Design the lower end of a cylindrical vacuum chamber.

- It closes a barrel of 450 mm bore and 4 mm wall, with a gas-tight joint that is smooth inside.
- A pump tube, 104 mm outside, passes through its centre and stands 30 mm above the floor. Pump and valve hang 250 N on that tube.
- A baffle on the tube reaches 73 mm above the floor beside it. All of it must lie below the straight part of the wall, which is kept for the work.
- Outside air presses at 1 bar; stress must stay under 115 MPa. Bakes reach 150 °C.
- Flakes of coating are wiped out by hand, so corners are unwelcome.
- Height available: 160 mm.
- Quantity: 60 a year.

A flat disc with a central hole would need about 11 mm to stay under 115 MPa. A dish carries the air as a membrane, so 5 mm sheet is ample. It is spun in 304L over a mandrel, which suits 60 a year.

The crown radius is 360 mm and the knuckle 70 mm, a smooth bowl with no corner. The curved part is 115 mm deep, so the baffle, whose top is 77 mm above the bowl's lowest point, stays below the straight wall. Total height is 141 mm.

Spinning thins the knuckle and skirt to between 3.5 and 4.3 mm, which is why the blank is thicker than the barrel. A 25 mm straight skirt gives the butt weld a true cylinder to meet. The program draws the blank's 5 mm throughout, with the skirt's last 10 mm tapered outside to the barrel's 4 mm. On the spun part the taper takes off only what is over 4 mm; where the skirt is thinner, the weld is blended into it outside. The 104.2 mm tube hole is turned after forming, so spinning cannot distort it.

CAD program (CadQuery, mm):

```python
"""Dished bottom, open side up. Height 0 is the inner face's lowest point before the hole is cut; the floor beside the tube is 3.8 mm higher."""

from math import asin, cos, degrees, radians, sin
import cadquery as cq

BORE = 450
WALL = 4
BOTTOM_T = 5  # thicker than the shell, as spinning thins knuckle and skirt
SKIRT, SKIRT_TAPER = 25, 10  # straight rim under the butt weld, tapered outside to the shell's wall
CROWN_R, KNUCKLE_R = 360, 70
TUBE_D = 104
TUBE_HOLE_D = TUBE_D + 0.2  # in the crown, bored to suit the tube
CROWN_ANGLE = degrees(asin((BORE / 2 - KNUCKLE_R) / (CROWN_R - KNUCKLE_R)))
DISH_DEPTH = CROWN_R - (CROWN_R - KNUCKLE_R) * cos(radians(CROWN_ANGLE))
BOTTOM_H = DISH_DEPTH + SKIRT
KNUCKLE_MID = (CROWN_ANGLE + 90) / 2


def crown(angle, out=0):
    """Point of the crown as (radius, height), at an angle from the axis, so far outside the inner face."""
    r, a = CROWN_R + out, radians(angle)
    return r * sin(a), CROWN_R - r * cos(a)


def knuckle(angle, out=0):
    """Point of the knuckle as (radius, height), at an angle from the axis, so far outside the inner face."""
    r, a = KNUCKLE_R + out, radians(angle)
    return BORE / 2 - KNUCKLE_R + r * sin(a), DISH_DEPTH - r * cos(a)


skirt = BORE / 2 + BOTTOM_T
bottom = (
    cq.Workplane("XZ")
    .moveTo(*crown(0))
    .threePointArc(crown(CROWN_ANGLE / 2), crown(CROWN_ANGLE))
    .threePointArc(knuckle(KNUCKLE_MID), knuckle(90))
    .lineTo(BORE / 2, BOTTOM_H)
    .lineTo(BORE / 2 + WALL, BOTTOM_H)
    .lineTo(skirt, BOTTOM_H - SKIRT_TAPER)
    .lineTo(*knuckle(90, BOTTOM_T))
    .threePointArc(knuckle(KNUCKLE_MID, BOTTOM_T), crown(CROWN_ANGLE, BOTTOM_T))
    .threePointArc(crown(CROWN_ANGLE / 2, BOTTOM_T), crown(0, BOTTOM_T))
    .close()
    .revolve(360, (0, 0), (0, 1))
)
tube_hole = cq.Workplane("XY").circle(TUBE_HOLE_D / 2).extrude(BOTTOM_H, both=True)

result = bottom.cut(tube_hole)
```
